- Guides a robot joint's brake pin and passes its side load into an aluminium plate. Datum: the plate's top; the pin's axis is 31.5 mm from the motor's axis.
- Plate: 9 mm thick at the pin (7 mm at its rim), with a 10 mm through hole on the pin's axis.
- Pin: 4.9 mm, its tip chamfered by 0.3 mm and at 0 when dropped, lifted 5 mm.
- A toothed ring turns past from 1.5 to 4.5 mm up, its tips at 32.5 mm radius. The dropped pin holds it with up to 133 N, at which it slips on its shaft. If power fails at full speed, the pin catches it turning, with 1.5 J in the ring alone.
- Springs turn at 25 mm radius, from 6 to 11.2 mm up.
- Above: a 19 mm solenoid with an M8 × 0.5 nose, 3 mm long, which overhangs the springs.
- 3,000 a year.

The pin should be held on both sides of the toothed ring, or it bends like a cantilever. So the sleeve is one turned piece with a window milled across it from 1 to 5 mm up, which leaves 0.5 mm over and under the teeth. The window's back wall clears their tips by 0.6 mm.

The 5 mm bore holds the pin for 1 mm below the window and 4.9 mm above it. The lower edge takes about 85 N, or 25 MPa on the 0.7 mm of pin above its chamfer. Behind the window only part of the wall is left, so I choose 42CrMo4. These sums hold for a ring at rest. They leave out a power failure at full speed: the ring's own 1.5 J, stopped within 0.5 mm, means 3,000 N on average. Samples must take such stops without a crack or a jammed pin before the series is made.

The 12 mm outside passes the springs with 0.5 mm to spare. At 14.5 mm high, it lifts the solenoid over them and has room for its thread. The spigot is 10.03 mm, a press fit in the plate. It is solid, so a punch on the bore's floor can drive it in.

CAD program (CadQuery, mm):

```python
"""Large pin sleeve."""

from math import hypot
import cadquery as cq

LEAD_IN = 0.5  # chamfer on pilots and bores
TIGHT = 0.01  # unit of interference: the spigot takes 1.5 times this on its radius


class Kit:
    def __init__(self, circlip, star, thrust, pin, sleeve, solenoid):
        self.circlip = circlip  # thickness, groove, lug height, width
        self.star = star  # brake star: root radius, tip radius, tooth width, thickness
        self.thrust = thrust  # keyed washer on each side of the star: outside, thickness
        self.pin = pin  # brake pin: radius at which it stands, diameter
        self.sleeve = sleeve  # its guide: diameter, height, spigot
        self.solenoid = solenoid  # diameter, height, nose thread, nose length, pole thickness

    # Heights over the end shield
    lower_clip = property(lambda s: CLIP_RISE - BEARING_SUNK)
    star_foot = property(lambda s: s.lower_clip + s.circlip[0] + s.thrust[1])


LARGE = Kit(circlip=(1.2, 23.9, 4.4, 3), star=(25, 32.5, 7, 3), thrust=(35, 1.5), pin=(31.5, 5), sleeve=(12, 14.5, 10), solenoid=(19, 17, 8, 3, 2))
SHIELD = 7  # length of the spigot, and thickness of the rim of the end shield (the plate)
BEARING_SUNK = 1.5
STAR_GAP = 0.5
CLIP_RISE = 0.3
NOSE_PITCH = 0.5


def broken(corners):
    """Corners (radius, z) of a closed outline; a third number chamfers that corner."""
    points = []
    for k, (r, z, *size) in enumerate(corners):
        if not size:
            points.append((r, z))
            continue
        for other in (corners[k - 1], corners[(k + 1) % len(corners)]):
            share = size[0] / hypot(other[0] - r, other[1] - z)
            points.append((r + (other[0] - r) * share, z + (other[1] - z) * share))
    return points


def pin_sleeve_section(kit):
    (d, height, spigot), (_, _, nose, engaged, _), bore = kit.sleeve, kit.solenoid, kit.pin[1] / 2
    press, thread, core = spigot / 2 + 1.5 * TIGHT, height - engaged - 1.6 * NOSE_PITCH, height - engaged - 3.2 * NOSE_PITCH
    return [(0, -SHIELD), (press, -SHIELD, LEAD_IN), (press, 0), (d / 2, 0), (d / 2, height, 0.3), (nose / 2, height), (nose / 2, thread),
            ((nose - NOSE_PITCH) / 2, thread), ((nose - NOSE_PITCH) / 2, core), (bore, core), (bore, 0), (0, 0)]


def sleeve_window(kit):
    """The window for the star's teeth: how far past the pin's axis it goes, its floor and its height."""
    return kit.star[1] + STAR_GAP + 0.1 - kit.pin[0], kit.star_foot - STAR_GAP, kit.star[3] + 2 * STAR_GAP


def make_pin_sleeve(kit):
    """It holds the pin over and under the star and leads the blow into the end shield; a punch on the floor of its bore presses it in."""
    back_wall, floor, height = sleeve_window(kit)
    window = (
        cq.Workplane("XY")
        .box(kit.sleeve[0], kit.sleeve[0] + 2, height, centered=(False, True, False))
        .translate((back_wall - kit.sleeve[0], 0, floor))
    )
    return (
        cq.Workplane("XZ")
        .polyline(broken(pin_sleeve_section(kit)))
        .close()
        .revolve(360, (0, 0, 0), (0, 1, 0))
        .cut(window)
    )


result = make_pin_sleeve(LARGE)
```
